Design the shaft of a 24,000 rpm router spindle. Datum: the rear face of the front bearings, forward positive, in mm.

- Front bearings: 25 bore, 0 to 12 and 18 to 30, clamped by a nut with a 25.012 pilot (30 to 33.5) and an M25 x 1.5 thread (36 to 45). The nut comes on over the nose.
- Nose: ends at 78.5, with an ER20 taper (20 mouth, 8 degrees a side) and an M25 x 1.5 thread for the collet nut, which reaches back to 63.6.
- A 21 mm spanner must hold the shaft between the nuts.
- Rotor core: 19 bore, -24 to -129, shrunk on. Its cage ring, 22 bore, reaches forward to -12.
- Rear bearings: 15 bore, -169 to -187; nut with a 15.012 pilot to -189 and M15 x 1 from -190.5 to -195.5.
- Fan: hub -196 to -202, on a 10 round with flats 8 apart; M4 end screw.
- Loads: 0.87 N m; 300 N sideways at 90.5.

The taper and journals must stay hard and true while the core stays tough, so I turn the shaft in 20MnCr5, case-harden it and grind it. The journals are 25.002 and 15.002 mm, each with a lead-in and a wheel run-out 2 mm wide at its shoulder.

A 30 mm collar backs the front bearings. Behind it the shaft drops to 21.5 mm, which passes inside the 22 mm cage ring and still gives the rotor core a shoulder.

The nose has two M25 threads with a 23 mm neck between them. The neck is 12.5 mm long and the bearing nut's thread 9 mm, so the nut leaves one thread before it meets the next. The 21 mm flats, 10 mm long, lie in this neck.

Strength is ample. 300 N acts 66.5 mm ahead of the front bearing's middle; about 15 N m reaches the 18.4 mm groove at the rotor seat, which makes 25 MPa.

CAD program (build123d, mm):

```python
"""Shaft. Its axis is z, nose up; the brief's datum, the rear face of the front bearings, lies at z = -24."""

from math import radians, tan
from build123d import *

ROTOR_FIT = 0.03
BEARING_FIT = 0.002  # it adds to the preload: bearings are matched to the journals by their marked bores
TAP_DEPTH = 11
TAP_DRILL = {3: 2.5, 4: 3.3}
SLINGER_FACE = 21
RELIEF_W, RELIEF_DEPTH = 2, 0.3  # run-outs of the grinding wheel
SLINGER_PILOT, SLINGER_THREAD_L = 3.5, 9  # shorter than the shaft's neck, which it crosses from one thread to the other
B7005 = (25, 47, 12, 6.4, 15)
B7002 = (15, 32, 9, 4.8, 11)
FRONT_BORE, FRONT_OD, FRONT_W = B7005[:3]
REAR_BORE, REAR_OD, REAR_W = B7002[:3]
FRONT_SEAT = -24
REAR_SEAT = -193
SPACER_L = 6
FRONT_CLAMP = FRONT_SEAT + 2 * FRONT_W + SPACER_L
REAR_CLAMP = REAR_SEAT - 2 * REAR_W
CORE_FRONT = -48
STACK = 105
CORE_REAR = CORE_FRONT - STACK
SHAFT_END, NOSE_THREAD_FROM, NECK_FROM, NECK_D = 54.5, 36.5, 24, 23
NOSE_THREAD = 25
FLATS_AF = 21
FLATS_FROM = 25.5
FLATS_TO = 35.5
ER_D, ER_ANGLE, TOOL_ROOM_D, TOOL_ROOM_L = 20, 8, 13.5, 36  # DIN 6499 ER20 taper
COLLAR_D, COLLAR_L, SHOULDER_D, ROTOR_BORE, TAIL_D, LEAD_IN = 30, 6, 21.5, 19, 18.5, 0.5
FAN_SEAT = -220
FAN_SEAT_D = 10
FAN_SEAT_AF = 8
FAN_HUB_L = 6
TAPER_L = (ER_D - TOOL_ROOM_D) / 2 / tan(radians(ER_ANGLE))
SHAFT_TAIL = FAN_SEAT - FAN_HUB_L  # the fan's washer is drawn up against steel
LOCKNUT_L = 8.5
LOCKNUT_PILOT = 2
LOCKNUT_THREAD_L = 5


def half_section(outside, inside):
    Polygon(*[(d / 2, z) for d, z in outside + inside[::-1]], align=None)


def relief(d, shoulder, way, inside=False):
    """The corners of a run-out groove, from a ground diameter to its shoulder; way points away from the shoulder."""
    root = d + 2 * RELIEF_DEPTH * (1 if inside else -1)
    return [(d, shoulder + way * RELIEF_W), (root, shoulder + way * RELIEF_W), (root, shoulder)][::way]


def blind_hole(d, depth, tap_drill=None):
    """A hole along -z with the drill's point; a tapped one is drilled three pitches deeper."""
    drill, full = (tap_drill, depth + 3 * (d - tap_drill)) if tap_drill else (d, depth)
    with BuildPart() as hole:
        with BuildSketch(Plane.XZ):
            steps = [(d, 0), (d, -depth), (drill, -depth)] if tap_drill else [(d, 0)]
            half_section(steps + [(drill, -full)], [(0, 0), (0, -full - drill / 2 * tan(radians(31)))])
        revolve(axis=Axis.Z)
    return hole.part


ROTOR_SEAT_D, FRONT_JOURNAL, REAR_JOURNAL = ROTOR_BORE + ROTOR_FIT, FRONT_BORE + BEARING_FIT, REAR_BORE + BEARING_FIT
FRONT_JOURNAL_END, FRONT_THREAD_END = FRONT_CLAMP + SLINGER_PILOT, SLINGER_FACE - SLINGER_THREAD_L
REAR_JOURNAL_END, REAR_THREAD_END = REAR_CLAMP - LOCKNUT_PILOT, REAR_CLAMP - LOCKNUT_L + LOCKNUT_THREAD_L
SHAFT = (
    [(NECK_D, SHAFT_END), (NOSE_THREAD, SHAFT_END - 1), (NOSE_THREAD, NOSE_THREAD_FROM + 1), (NECK_D, NOSE_THREAD_FROM),
     (NECK_D, NECK_FROM), (NOSE_THREAD, NECK_FROM - 1), (NOSE_THREAD, FRONT_THREAD_END), (NECK_D, FRONT_THREAD_END),
     (NECK_D, FRONT_JOURNAL_END), (FRONT_BORE - 0.3, FRONT_JOURNAL_END), (FRONT_JOURNAL, FRONT_JOURNAL_END - LEAD_IN),
     *relief(FRONT_JOURNAL, FRONT_SEAT, 1), (COLLAR_D, FRONT_SEAT), (COLLAR_D, FRONT_SEAT - COLLAR_L), (SHOULDER_D, FRONT_SEAT - 2 * COLLAR_L),
     (SHOULDER_D, CORE_FRONT), *relief(ROTOR_SEAT_D, CORE_FRONT, -1), (ROTOR_SEAT_D, CORE_REAR), (TAIL_D, CORE_REAR - 2),
     (TAIL_D, REAR_SEAT), *relief(REAR_JOURNAL, REAR_SEAT, -1),
     (REAR_JOURNAL, REAR_JOURNAL_END + LEAD_IN), (REAR_BORE - 0.3, REAR_JOURNAL_END),
     (REAR_BORE - 1.5, REAR_JOURNAL_END), (REAR_BORE - 1.5, REAR_THREAD_END), (REAR_BORE, REAR_THREAD_END),
     (REAR_BORE, FAN_SEAT + 0.7), (REAR_BORE - 1.4, FAN_SEAT), (FAN_SEAT_D, FAN_SEAT),
     (FAN_SEAT_D, SHAFT_TAIL + 0.5), (FAN_SEAT_D - 1, SHAFT_TAIL)],
    [(ER_D, SHAFT_END), (TOOL_ROOM_D, SHAFT_END - TAPER_L), (TOOL_ROOM_D, SHAFT_END - TOOL_ROOM_L),
     (0, SHAFT_END - TOOL_ROOM_L - TOOL_ROOM_D / 2 * tan(radians(20))), (0, SHAFT_TAIL)])

with BuildPart() as shaft:
    with BuildSketch(Plane.XZ):
        half_section(*SHAFT)
    revolve(axis=Axis.Z)
    for across, start, end in ((FLATS_AF, FLATS_FROM, FLATS_TO), (FAN_SEAT_AF, SHAFT_TAIL, FAN_SEAT)):
        with Locations((0, 0, start)), PolarLocations(across / 2, 2):
            Box(across, across, end - start, align=(Align.MIN, Align.CENTER, Align.MIN), mode=Mode.SUBTRACT)
    with Locations((0, 0, SHAFT_TAIL)):
        add(blind_hole(4, TAP_DEPTH, TAP_DRILL[4]), rotation=(180, 0, 0), mode=Mode.SUBTRACT)

result = shaft.part
```
